- Holds a thermistor against the outside of a heated pan, to read the liquid's temperature through the wall.
- Probe: a steel cartridge, 3 mm in diameter and 15 mm long, pushed in from below, leads downward. It must be replaceable.
- The probe must be held firmly, and nothing may stick out at the sides.
- Pan: aluminium wall, 2 mm thick, flat across 36 mm. The part's centre lies 10 mm from the middle of that flat. The wall must not be pierced.
- Room: 7.2 mm outward from the wall, because the pan is lowered into its housing, with the part on it, through a rubber collar.
- Temperature: up to 180 °C.
- Quantity: 4,000 a year.

Good contact with the wall matters most, so the part is a plain block with one flat face to braze. It is sawn from 6063 aluminium flat bar, then drilled and tapped in a jig.

- The block is 15 x 15 mm, as long as the probe, and fits on the flat part of the wall. At 6 mm thick it passes the collar with about 1.2 mm to spare, so it should not grow thicker.
- A 3.1 mm bore runs right through, parallel to the wall, with about 1.5 mm of metal between probe and pan.
- The bore is 1.5 mm off centre, away from the M3 set screw that clamps the probe. That leaves about 7.5 mm of metal on the screw's side, so the 6 mm screw sits wholly inside the block.
- The screw's hole is drilled 12 mm deep, across the bore, so that the tap can cut a full thread right up to the probe.

The part in CadQuery (millimetres):

```python
"""Sensor pocket. Holds the bath's probe against the pan's wall. Drawn lying on the wall: z = 0 is the brazed face, and y runs up the pan"""

import cadquery as cq

POCKET = (15, 15, 6)
PROBE_D = 3
PROBE_X = 1.5
SET_SCREW, SET_THREAD, SET_DRILL = (3, 6), 10, 12
TAPS = {3: (2.5, 8.2, 9.2), 4: (3.3, 10, 11.5)}  # thread: drill, depth of thread, depth of drill

wide, high, thick = POCKET
part = (
    cq.Workplane("XY")
    .box(wide, high, thick, centered=(True, True, False))
    .faces(">Y")
    .workplane(origin=(PROBE_X, high / 2, thick / 2))
    .hole(PROBE_D + 0.1)
    .faces("<X")
    .workplane(origin=(-wide / 2, 0, thick / 2))
    .hole(SET_SCREW[0], SET_THREAD)
    .faces("<X")
    .workplane(origin=(-wide / 2, 0, thick / 2))
    .hole(TAPS[3][0], SET_DRILL)
)

result = part
```
